This is the filler opening of an 11-litre steel petrol tank on a generator. It carries the screw cap and a lift-out strainer.

Heights are from the top of the tank's crown, which is 0.91 mm steel with a 57 mm hole. The joint with it must hold petrol.

- **Cap:** internal thread 62 × 3, from 2 to 15 mm below its inner face. Its skirt is 100 mm across, hangs 24 mm below that face and must not touch the crown.
- **Seal:** a flat rubber ring 2.5 mm thick in the cap, covering 46 to 62 mm in diameter. It should be squeezed by about 0.4 mm.
- **Strainer:** a basket 51.6 mm across with a rim of 54.6 mm, 1 mm thick. It hangs in the neck and must not disturb the seal.

The only load is a hand on the cap. Petrol, rain and −15 °C; 30,000 a year.

Height comes from the cap. With the seal squeezed to 2.1, a neck 25 high holds the skirt 25 + 2.1 − 24 = 3.1 above the crown.

The neck must join a steel tank without leaking, so I make it of S235 and weld it. It is turned, bored and threaded from tube in one chucking, so that thread and rim run true.

From the bottom up:
- A spigot of 56.9, 2 long, centres it in the 57 hole.
- A ring of 62 bears on the crown.
- A relief of 58, from 3 to 10 high, gives the threading tool room to run out.
- The 62 × 3 thread fills the rest, with a chamfer to start the cap.

The bore is 52, which passes the basket. A step of 55, 1.5 deep, takes the strainer's rim and keeps it 0.5 below the lip. What remains is a lip 1.5 wide for the seal. The thread is masked when the tank is painted.

The part in build123d (millimetres):

```python
"""Filler neck."""

import math
from build123d import *

X, Y, Z = "X", "Y", "Z"
FILLER_D = 62
FILLER_BORE = 52
FILLER_H = 25
FILLER_HOLE = 57


def rect(u0, u1, v0, v1, r=0):
    return [(u0, v0, r), (u1, v0, r), (u1, v1, r), (u0, v1, r)]


def corners(outline):
    """Each corner with its radius and the ways in and out."""
    points = [Vector(*p[:2]) for p in outline]
    for k, p in enumerate(points):
        yield p, (*outline[k], 0)[2], (p - points[k - 1]).normalized(), (points[(k + 1) % len(points)] - p).normalized()


def closed(runs):
    """The face inside single points and three-point arcs, joined by lines."""
    edges = []
    for run, following in zip(runs, [*runs[1:], runs[0]]):
        if len(run) == 3:
            edges.append(Edge.make_three_point_arc(*run))
        if (Vector(run[-1]) - Vector(following[0])).length > 1e-6:
            edges.append(Edge.make_line(run[-1], following[0]))
    return Face(Wire(edges))


def sketch(outline):
    if isinstance(outline, (Face, Sketch)):
        return outline.face()
    runs = []
    for p, r, way_in, way_out in corners(outline):
        half = math.radians(way_in.get_angle(way_out)) / 2
        reach = r * math.tan(half)
        runs.append((p - way_in * reach, p + (way_out - way_in).normalized() * (r / math.cos(half) - r), p + way_out * reach) if r else (p,))
    return closed(runs)


def plane(axis, h):
    return {X: Plane.YZ.offset(h), Y: Plane.XZ.offset(-h), Z: Plane.XY.offset(h)}[axis]


def turn(axis, profile, at=(0, 0), mode=Mode.ADD):
    """Revolves a profile of (radius, place along the axis)."""
    body = revolve(Plane.XZ * sketch(profile), Axis.Z, mode=Mode.PRIVATE)
    add(Plane(plane(axis, 0).from_local_coords(tuple(at)), z_dir=Vector(**{axis: 1})) * body.solid(), mode=mode)


NECK_TOP, NECK_ROOT, NECK_RELIEF, NECK_SPIGOT = FILLER_H, FILLER_D - 4, (3, 10), (-2, 0)
NECK_LEDGE = 1.5  # the strainer hangs on it, below the lip that the cap seals on
NECK_INSIDE = [(FILLER_BORE / 2 + NECK_LEDGE, NECK_TOP), (FILLER_BORE / 2 + NECK_LEDGE, NECK_TOP - NECK_LEDGE), (FILLER_BORE / 2, NECK_TOP - NECK_LEDGE)]
NECK_OUTSIDE = [(NECK_ROOT / 2, NECK_TOP), (FILLER_D / 2, NECK_TOP - 2), (FILLER_D / 2, NECK_SPIGOT[0])]
NECK_GROOVES = {"the thread's relief": (NECK_ROOT, NECK_RELIEF), "the spigot": (FILLER_HOLE - 0.1, NECK_SPIGOT)}

with BuildPart() as part:
    turn(Z, [*NECK_OUTSIDE, (FILLER_BORE / 2, NECK_SPIGOT[0]), *NECK_INSIDE[::-1]])
    for root, flanks in NECK_GROOVES.values():
        turn(Z, rect(root / 2, FILLER_D, *flanks), mode=Mode.SUBTRACT)

result = part.part
```
